Job: join two neighbouring AA cells in series at the end wall of a plastic battery tray.

Datum: tray floor at the wall, midway between the two cells.

- Cell axes at x = ±7.3, 7.15 mm above the floor. One side touches a cell's flat-topped plus; the other seats a soldered spring of 4.9 mm inner diameter. Each presses with about 4 N.
- A post stands 0.4 mm from the wall at x = 0, 5.1 wide and 4.7 high.
- The wall has a window there, 5.5 wide, from 6.9 to 10.1 mm above the floor.
- The floor meets the wall in a 0.6 mm fillet, except at a gap 5.5 wide at x = 0.
- Free width 24.2 mm, free height 13.7 mm.
- Pushed in from above by hand, it must stay when the cells are pulled out.
- Carries 1.9 A, with brief peaks of 2.7 A.
- 90,000 a year.

A flat spring-like conductor in this number is stamped from strip: brass C260, 0.3 mm thick, nickel-plated. The plate is 24 x 12 mm. Two bosses, 0.6 mm high and 3.4 mm across the top, lie on the cell axes; one meets the plus and the other centres the spring.

The plate slips into the 0.4 mm gap and stands on one foot, 3.8 mm wide. The foot lifts its other edges 0.7 mm, clear of the floor's fillet. A tongue in the middle, 8.5 mm long, has its last 3 mm bent out 14 degrees, so its tip stands 0.7 mm proud and snaps under the window's top edge. Flexed on the way in, the tongue sees some 430 MPa and may take a slight set. A lug of only the 3 mm tip would fold flat.

The tongue's slot leaves two bridges between the bosses, 1.5 mm high above it and 0.9 mm at the foot's corners. Together they have 0.7 mm², so 1.9 A is under 3 A/mm².

CAD program (FreeCAD, mm):

```python
"""Link contact."""

import FreeCAD as App
import Part
from FreeCAD import Vector

CELL_D = 14.3
CELL_PITCH = 14.6
CONTACT_T = 0.3
CONTACT_H = 12
LINK_W = 24
BOSS_D, BOSS_H = 3.4, 0.6
LANCE_TOP, LANCE_L, LANCE_RISE = 10, 3, 14  # they stand 0.7 out
TONGUE_ROOT, TONGUE_SLOT = 1.5, 0.5  # each lance is the bent tip of a tongue that is long enough to spring back
LINK_LANCES = (2.4, (0,))
FOOT_BESIDE, FOOT_H = 0.7, 0.7  # a plate stands on a foot under each tongue, in the gap in the floor's fillet, and so clears the fillet beside it
TAG_W, TAG_H, TAG_HOLE = 3, 2.4, 1.2


def row(count, pitch):
    """Evenly spaced places about zero."""
    return [(k - (count - 1) / 2) * pitch for k in range(count)]


def contact_outline(width, lances, tag):
    """Corners (x, y, radius) of a contact plate whose feet stand on y = 0."""
    half = lances[0] / 2 + FOOT_BESIDE
    feet = [(x + across, y, 0.3) for x in lances[1] for across, y in ((-half, FOOT_H), (-half, 0), (half, 0), (half, FOOT_H))]
    ear = [(TAG_W / 2, CONTACT_H, 0.3), (TAG_W / 2, CONTACT_H + TAG_H, 0.8), (-TAG_W / 2, CONTACT_H + TAG_H, 0.8), (-TAG_W / 2, CONTACT_H, 0.3)]
    return [(-width / 2, FOOT_H, 0.3), *feet, (width / 2, FOOT_H, 0.3), (width / 2, CONTACT_H, 1), *(ear if tag else []), (-width / 2, CONTACT_H, 1)]


def tongue_slot(x, width):
    """Corners of the slot round a tongue."""
    inner, outer, top = width / 2, width / 2 + TONGUE_SLOT, LANCE_TOP + TONGUE_SLOT
    half = [(inner, LANCE_TOP), (inner, TONGUE_ROOT), (outer, TONGUE_ROOT), (outer, top)]
    return [(x + across, y) for across, y in half] + [(x - across, y) for across, y in half[::-1]]


def prism(points):
    """A sheet of the contact's thickness with the given corners (x, y)."""
    points = [Vector(x, y, 0) for x, y in points]
    return Part.Face(Part.makePolygon(points + points[:1])).extrude(Vector(0, 0, CONTACT_T))


width = LINK_W
bosses = row(2, CELL_PITCH)
lances = LINK_LANCES
tag = False

corners, (lance_w, places) = contact_outline(width, lances, tag), lances
plate = prism([c[:2] for c in corners])
for x, y, radius in corners:
    middle = Vector(x, y, CONTACT_T / 2)
    plate = plate.makeFillet(radius, [e for e in plate.Edges if e.CenterOfMass.distanceToPoint(middle) < 1e-4])
for x in places:
    plate = plate.cut(prism(tongue_slot(x, lance_w)))
    gap_w = lance_w + TONGUE_SLOT
    plate = plate.cut(Part.makeBox(gap_w, LANCE_L, CONTACT_T, Vector(x - gap_w / 2, LANCE_TOP - LANCE_L, 0)))
if tag:
    plate = plate.cut(Part.makeCylinder(TAG_HOLE / 2, CONTACT_T, Vector(0, CONTACT_H + TAG_H / 2, 0)))

for x in bosses:
    plate = plate.fuse(Part.makeCone(BOSS_D / 2 + BOSS_H, BOSS_D / 2, BOSS_H, Vector(x, CELL_D / 2, CONTACT_T)))
    plate = plate.cut(Part.makeCone(BOSS_D / 2 + BOSS_H, BOSS_D / 2, BOSS_H, Vector(x, CELL_D / 2, 0)))

for x in places:
    lance = Part.makeBox(lance_w, LANCE_L + 0.05, CONTACT_T, Vector(-lance_w / 2, -0.05, -CONTACT_T / 2))
    bend = App.Placement(Vector(x, LANCE_TOP - LANCE_L, CONTACT_T / 2), App.Rotation(Vector(1, 0, 0), -LANCE_RISE))
    plate = plate.fuse(lance.transformed(bend.toMatrix()))

result = plate.removeSplitter()
Part.show(result)
```
